In an air pressure regulator, a diaphragm works two poppets through one stem. Heights are at balance, from the underside of the diaphragm's lower disc. The stem travels 2.5 mm each way.
- Two discs, 1.5 mm thick with 5.1 mm holes, hold a rubber hub with a 4.8 mm hole. The hub is 2.4 mm high and works at 2.0 mm.
- A 6.0 mm aluminium bore guides the stem from 2.5 to 9.5 mm below. Outlet pressure stands at both its ends.
- Both poppets have 5.4 mm holes, which must pass air around the stem. The exhaust poppet's nose faces down at 26.2 mm below and is lifted. The supply poppet's faces up at 39.3 mm below and is pushed. Each has 0.2 mm of play.
- The exhaust poppet goes on from below. The stem's lower end then passes a 12 mm seat.
- Load, at most: 20 N spring + 5 N drag + 15 N pressure = 40 N, at the exhaust poppet.
- The ceiling is 15.1 mm above.
- Dry, unlubricated air; 10,000 a year.

The exhaust poppet's 5.4 mm hole has to slip over the stem's lower end, so no collar wide enough to move a poppet can be solid there. Two 3.2 mm grooves take 7 mm clips, fitted from the side afterwards; these pass the 12 mm seat. At a groove, 40 N / 8.0 mm² is only 5 MPa. The 4 mm shank leaves 10 mm² round it for air.

It is turned from stainless 303, which cuts freely and needs no plating that would alter the guide's 0.05 mm clearance. The 5.95 mm journal is 12.5 mm long: 7 mm of bore, 5 mm of total travel and 0.5 mm spare.

The 5 mm step fills the hub's 4.8 mm hole. It is 5 mm long, equal to both discs and the squeezed hub, so the washer stops on it and the nut can't crush the rubber. The M4 stud has a relief under its thread. It stands 1.2 mm past washer and nut, where a slot of that depth holds the stem during tightening. A centre hole in the other end takes the tailstock.

The model, in build123d:

```python
"""Stem, upright, with its lower end at z = 0 and the underside of the lower disc at z = 42.5.

BODY_TOP, SEAM, the seats, the faces and the names in _Z are heights over the regulator's underside, at balance.
"""

from math import radians, tan
from build123d import *

BODY_TOP = 44
MID_H = 17.5
SEAM = BODY_TOP + MID_H
M4 = (4, 0.7, 3.3)
DRIVER_SLOT = (1, 1.2)  # holds a stud while its nut is tightened
PLATE = 68
SUPPLY_SEAT, EXHAUST_SEAT = 17, 33.5
LOST_MOTION = 0.2
SEAT_BITE = 0.2
RUNNING = 0.05
NOSE_L = 1.5
SUPPLY_FACE, EXHAUST_FACE = SUPPLY_SEAT + SEAT_BITE, EXHAUST_SEAT - SEAT_BITE
CLIP_GROOVE = 3.2
CLIP_T = 0.6
CLIP_SLOT = 0.65
CLIP_Z = (SUPPLY_FACE + NOSE_L + LOST_MOTION, EXHAUST_FACE - NOSE_L - LOST_MOTION - CLIP_T)
STEM_D, STEM_Z, JOURNAL_D, JOURNAL_Z, STEP_D, STUD_L, STUD_RELIEF, CENTRE_HOLE = 4, 15.5, 6, 45.5, 5, 7, (3.1, 1.1), 1.5
DISC_T = 1.5
WEB_T = 2
STEP_L = WEB_T + 2 * DISC_T
DISC_Z = (SEAM - WEB_T - DISC_T, SEAM)
DOWN = (Align.CENTER, Align.CENTER, Align.MAX)
CUT = Mode.SUBTRACT


def on(z, points, way=1):
    """Places on a level face that looks up, or down."""
    return Locations(*[Plane((x, y, z), x_dir=(1, 0, 0), z_dir=(0, 0, way)) for x, y in points])


def countersink(d, angle=90):
    Cone(0, d / 2, d / 2 / tan(radians(angle / 2)), align=DOWN, mode=CUT)


def groove(z, d, width):
    """An outside groove round the z axis, by its middle and root diameter."""
    with Locations((0, 0, z)):
        Cylinder(PLATE, width, mode=CUT)
        Cylinder(d / 2, width)


def driver_slot(z):
    with Locations((0, 0, z)):
        Box(PLATE, *DRIVER_SLOT, align=DOWN, mode=CUT)


SHOULDER = DISC_Z[0] - STEM_Z
STEM_L = SHOULDER + STEP_L + STUD_L
STEM_PROFILE = [
    (STEM_D / 2 - 0.3, 0), (STEM_D / 2, 0.3), (STEM_D / 2, JOURNAL_Z - STEM_Z), ((JOURNAL_D - RUNNING) / 2 - 0.3, JOURNAL_Z - STEM_Z),
    ((JOURNAL_D - RUNNING) / 2, JOURNAL_Z - STEM_Z + 0.3), ((JOURNAL_D - RUNNING) / 2, SHOULDER),
    (STEP_D / 2, SHOULDER), (STEP_D / 2, SHOULDER + STEP_L), (M4[0] / 2, SHOULDER + STEP_L),  # the washer seats on this step
    (M4[0] / 2, STEM_L - 0.5), (M4[0] / 2 - 0.5, STEM_L)]
STEM_GROOVES = [(z - STEM_Z + CLIP_T / 2, CLIP_GROOVE, CLIP_SLOT) for z in CLIP_Z] + [(STEM_L - STUD_L + STUD_RELIEF[1] / 2, *STUD_RELIEF)]

with BuildPart() as stem:
    with BuildSketch(Plane.XZ):
        Polygon((0, 0), *STEM_PROFILE, (0, STEM_L), align=None)
    revolve(axis=Axis.Z)
    for z, d, width in STEM_GROOVES:
        groove(z, d, width)
    driver_slot(STEM_L)
    with on(0, [(0, 0)], -1):
        countersink(CENTRE_HOLE, 60)

result = stem.part
```
